This body of a strobe light over a wafer conveyor hangs between supports 800 mm apart, and 65 mm square covers bear on its ends 745.8 mm apart. From its axis, with the window in front, it takes M4 cover screws 26 mm to either side, 13 mm in front and 26 mm behind; an LED board 36 mm wide, whose pad lies 10 mm in front, with M3 screws 12 mm off centre, paired at 0 and ±324 mm along and single, on alternate sides, at ±108 and ±216 mm; a 54 x 3 mm window 26 mm in front, under cord pressed to 1.7 mm; a 58 x 1.6 mm driver board 20 mm behind; the boards' lead, 359 mm along and 6 mm off centre, on the side of the nearest single screw; and slot 6 nut strips at the sides. It bears a 300 N lean and keeps out graphite dust to IP50; 300 are needed a year.

Window, driver board and nuts slide in lengthwise, so one constant section can hold them. At 300 a year I extrude it in 6063-T6 and anodise it; milling it from solid would waste most of the bar.

A 5 mm shelf parts the LED chamber from the driver chamber. It carries the LED board's heat into the walls and is thick enough for ten M3 threads. A 20 mm hole near one end passes the lead.

The window's grooves are 4.7 mm high, for 3 mm of acrylic and 1.7 mm of pressed cord, and a 0.4 mm bead on the lip keeps the cord in. The driver board runs in 2 mm grooves. Four screw ports are part of the section and need only tapping.

Side and back walls are 3 mm between shallow grooves. Taken alone, the side walls see (300 x 800 / 4) / (2 x 3 x 65² / 6) = 14 MPa in a lean, against a yield of 170.

CAD program (CadQuery, mm):

```python
"""Light housing."""

import cadquery as cq

LIGHT_L, LIGHT_W, LIGHT_WALL, LIGHT_R = 750, 65, 3, 1.5
GROOVE_W, GROOVE_DEPTH, BACK_GROOVES, SIDE_GROOVES = 1.6, 0.8, (7.5, 22.5), (-12, 21)
RAIL_MOUTH, RAIL_LIP, RAIL_CAVITY, RAIL_DEPTH = 6.4, 2, 10.4, 6.4
GASKET_SET = 2.1
HOUSING_L = LIGHT_L - 2 * GASKET_SET
WINDOW_W, WINDOW_T, WINDOW_AT, WINDOW_OPENING, SLIDE_PLAY = 54, 3, 26, 46, 0.4
SEAL_SET = 1.7
BEAD_W, BEAD_H = 0.8, 0.4  # on the lip's edge; it keeps the cord in
LEDGE_T, LEDGE_W = 2, 3  # the ribs that carry window and driver
SHELF_AT, SHELF_T, SHELF_HOLE_D, SHELF_HOLE_SINK, SHELF_HOLE_X, LAMP_LEAD_Y = 10, 5, 20, 22, 359, 6
PORTS, PORT_CORE, PORT_BOSS, PORT_DEPTH = [(26, 13), (26, -26)], 3.3, 9, 12
PORT_SPOTS = [(s * u, w) for u, w in PORTS for s in (-1, 1)]
BOARD_T = 1.6
LED_PITCH = 13.5
LED_SCREW_PITCH, LED_SCREW_Y = 8 * LED_PITCH, 12
HOLDER_PITCH = 3 * LED_SCREW_PITCH
HOLDERS = [HOLDER_PITCH * k for k in (-1, 0, 1)]
LED_SCREWS = [(s * LED_SCREW_PITCH * k, s * LED_SCREW_Y * (-1) ** k) for s in (-1, 1) for k in (1, 2)]
LED_HOLES = [*LED_SCREWS, *[(x, s * LED_SCREW_Y) for x in HOLDERS for s in (-1, 1)]]
DRIVER_AT = -20
SIDES = (-1, 1)


def both_sides(half):
    """A closed outline from its right half, which is listed upward."""
    return [*half, *[(-x, y) for x, y in reversed(half)], half[0]]


def light_section():
    """x across, y toward the window: LED chamber in front of the shelf, driver chamber behind it, a nut rail in each side."""
    out, inner = LIGHT_W / 2, LIGHT_W / 2 - LIGHT_WALL
    boss, rail, rail_w = PORTS[0][0] - PORT_BOSS / 2, WINDOW_OPENING / 2, RAIL_CAVITY / 2 + LIGHT_WALL
    card_low, card_high, card_lip = DRIVER_AT - SLIDE_PLAY / 2, DRIVER_AT + BOARD_T + SLIDE_PLAY / 2, inner - LEDGE_W
    glass, glass_low, glass_high = WINDOW_W / 2 + SLIDE_PLAY, WINDOW_AT, WINDOW_AT + WINDOW_T + SEAL_SET
    boss_top = PORTS[0][1] + PORT_BOSS / 2
    driver_chamber = both_sides([
        (boss, -inner), (boss, card_low), (inner, card_low), (inner, card_high), (card_lip, card_high), (card_lip, card_high + LEDGE_T),
        (inner, card_high + LEDGE_T), (inner, -rail_w), (rail, -rail_w), (rail, SHELF_AT - SHELF_T),
    ])
    led_chamber = both_sides([
        (boss, SHELF_AT), (boss, boss_top), (inner, boss_top), (inner, glass_low - LEDGE_T), (rail, glass_low - LEDGE_T), (rail, glass_low),
        (glass, glass_low), (glass, glass_high), (rail + BEAD_W, glass_high), (rail + BEAD_W, glass_high - BEAD_H), (rail, glass_high - BEAD_H),
        (rail, out),
    ])
    cavity_at = out - (RAIL_LIP + RAIL_DEPTH) / 2
    return (
        cq.Sketch()
        .rect(LIGHT_W, LIGHT_W)
        .vertices()
        .fillet(LIGHT_R)
        .reset()
        .polygon(driver_chamber, mode="s")
        .polygon(led_chamber, mode="s")
        .push([(s * out, 0) for s in SIDES])
        .rect(2 * RAIL_LIP, RAIL_MOUTH, mode="s")
        .reset()
        .push([(s * cavity_at, 0) for s in SIDES])
        .rect(RAIL_DEPTH - RAIL_LIP, RAIL_CAVITY, mode="s")
        .reset()
        .push(PORT_SPOTS)
        .circle(PORT_CORE / 2, mode="s")
        .reset()
        .push([(s * u, -out) for u in BACK_GROOVES for s in SIDES])
        .rect(GROOVE_W, 2 * GROOVE_DEPTH, mode="s")
        .reset()
        .push([(s * out, w) for w in SIDE_GROOVES for s in SIDES])
        .rect(2 * GROOVE_DEPTH, GROOVE_W, mode="s")
        .reset()
    )


part = cq.Workplane("YZ", origin=(-HOUSING_L / 2, 0, 0)).placeSketch(light_section()).extrude(HOUSING_L)

for s in SIDES:
    end = cq.Workplane("YZ", origin=(s * HOUSING_L / 2, 0, 0))
    part = part.copyWorkplane(end).pushPoints(PORT_SPOTS).circle(4 / 2).cutBlind(-s * PORT_DEPTH)

result = (
    part.copyWorkplane(cq.Workplane("XY", origin=(0, 0, SHELF_AT)))
    .pushPoints(LED_HOLES)
    .hole(3, SHELF_T)
    .pushPoints([(SHELF_HOLE_X, LAMP_LEAD_Y)])
    .cskHole(SHELF_HOLE_D, SHELF_HOLE_SINK, 90, SHELF_T)
)
```
